The lid of a cold frame needs a front edge that the gardener lifts it by and that sheds rain outside the front wall. One per frame, 60,000 a year.

Distances run from the hinge axis, down the lid; heights are from the lid's middle plane. Shut, the lid slopes at 9.3 degrees.

- Glazing: 3.8 mm twin-wall polycarbonate, 981 mm wide, front edge at 603.9 mm. It grows by up to 1 mm toward the front. Condensate runs down its flutes.
- Side rails: they end at 594 mm, their undersides 3 mm below the middle plane. A 2.9 mm screw from below joins each, at 590 mm and 493.7 mm either side of the middle.
- Front corners of the box: their tops carry the shut lid, 5.9 mm below the middle plane at 601 mm. Their front faces lie at 605 mm.

A hand lifts with 4 N; a gust puts about 9 N on each corner.

Grip, drip edge, rest and glazing channel all run the full width, so they are one extrusion in 6063 aluminium, anodised and 998 mm long.

The channel is 13 mm deep and its barbs pinch the sheet. Its floor lies 2.3 mm beyond the sheet, but the sheet's upper edge meets the rounded inside corner after 1.16 mm, which still leaves room for the 1 mm of growth. The web's outer face lies at 607 mm and runs on downward as a lip, to 11.5 mm below the lid's middle plane. The lip hangs about 1 mm in front of the corners, gives the fingers a hold, and drips outside the wall. The upper edge is rounded to 3 mm for the hand.

The lower leg continues 8 mm as a tongue under the side rails. It has a 3.3 mm hole at each end for the corner screws, so the frame carries the load and not the sheet.

A rib under the channel lands on the box's corners. Between rib and lip, three 2.5 mm holes let condensate out, in front of the wall.

The part in CadQuery (millimetres):

```python
"""Lid front rail, lengthwise along z.

The web's outer face, 607 mm from the hinge axis, lies at y = 0, and +y points up the lid to the hinge.
The lid's middle plane is x = 0, and +x points up.
"""

from math import cos, radians, tan
import cadquery as cq

WIDTH = 1000
SLOPE = 9.3
INSET = 5                                   # from the outer corner to the middle of a wall
WALL_X = WIDTH / 2 - INSET
FRONT_TOP = 293.5
RISE, RUN = tan(radians(SLOPE)), cos(radians(SLOPE))
SHEET = 3.8
RAIL_W = 6
RAIL_H = 13
T = 0.85                                    # wall
PINCH, ENTRY = 3.3, 4.8                     # between the free barbs, and at the flared mouth
LEAN, LAND, BARB, FLARE = 4, 3.2, 0.25, 1.3         # from a leg's tip: it leans in, lies on the sheet, bites it, and flares at 30 degrees
TIP_R = 0.4
ROOT_R = 0.3
DRAIN_D, DRAIN_PITCH = 2.5, 300
SCREW_HOLE = 3.3
HINGE_Z = 398.5
LIP, NOSE_R, OVERHANG = 8.5, 3, 0.5
LID_LEN = 607
LID_HALF = WALL_X + RAIL_W / 2 + OVERHANG
LID_FRONT_LEN = 2 * (LID_HALF + OVERHANG)
TONGUE = 8                                  # the long rails reach under the side rails and are screwed to them
PAD_FROM = 2.6
PAD_TO = 7
CORNER_X = LID_HALF - (PAD_FROM + PAD_TO) / 2
REST_AT, REST_R = 6, 0.6                    # rib that the shut lid rests on
CAP_T = 2


def lip(depth):
    """The inner face of a leg's end. It is drawn free, with the barb in the sheet that spreads it."""
    barb = depth - FLARE - BARB
    return [(ENTRY / 2, depth), (PINCH / 2, depth - FLARE), (PINCH / 2, barb), (SHEET / 2, barb), (SHEET / 2, depth - LAND)]


def leg(depth=RAIL_H):
    out, waist = RAIL_W / 2, SHEET / 2 + T
    return [(out, 0), (out, depth - LEAN), (waist, depth - LAND), (waist, depth - FLARE), (out, depth - FLARE / 2), (out, depth),
            *lip(depth), (out - T, depth - LEAN), (out - T, T)]


def round_corners(body, radius, *points):
    """Fillet the lengthwise edges that run through these points of the section."""
    edges = [body.edges(cq.selectors.NearestToPointSelector((*p, 0))).val() for p in points]
    return body.newObject(edges).fillet(radius)


top, end = RAIL_W / 2, RAIL_H + TONGUE
length = LID_FRONT_LEN

# The lip hangs over the front wall as a drip edge and a grip.
# The leg on that side runs on as a tongue, under the ends of the side rails.
outline = [
    (-top - LIP, 0), (-top - LIP, T), (-top - T, T),
    (-top - T, end), (-top, end), (-top, RAIL_H),
    *[(-x, y) for x, y in lip(RAIL_H)],
    (-top, RAIL_H - LAND), (-top, T),
    *reversed(leg()),
]
rail = cq.Workplane("XY", origin=(0, 0, -length / 2)).polyline(outline).close().extrude(length)

rail = round_corners(rail, ROOT_R, (-top, end), (-top - T, end), (-top, T), (top, RAIL_H), (ENTRY / 2, RAIL_H))
rail = round_corners(rail, TIP_R, (-top - LIP, 0), (-top - LIP, T), (-top - T, T))

# the rounded nose, inside first so that the wall is never cut through
rail = round_corners(rail, NOSE_R - T, (top - T, T))
rail = round_corners(rail, NOSE_R, (top, 0))

# the rib behind the lip lands on the two front caps
rest = (HINGE_Z - FRONT_TOP - CAP_T - REST_R) / RUN - (LID_LEN - REST_AT) * RISE
rib = (
    cq.Workplane("XY", origin=(0, 0, -length / 2))
    .moveTo(-top - T / 2, REST_AT - REST_R)
    .lineTo(-rest, REST_AT - REST_R)
    .threePointArc((-rest - REST_R, REST_AT), (-rest, REST_AT + REST_R))
    .lineTo(-top - T / 2, REST_AT + REST_R)
    .close()
    .extrude(length)
)
rail = rail.union(rib)

# screw holes in the tongue, and drains
wall = cq.Workplane("YZ", origin=(-top - T, 0, 0))
screws = (
    wall.pushPoints([(RAIL_H + TONGUE / 2, z) for z in (-CORNER_X, CORNER_X)])
    .circle(SCREW_HOLE / 2)
    .extrude(2 * T)
)
drains = (
    wall.pushPoints([(REST_AT / 2, i * DRAIN_PITCH) for i in (-1, 0, 1)])
    .circle(DRAIN_D / 2)
    .extrude(2 * T)
)

result = rail.cut(screws).cut(drains)
```
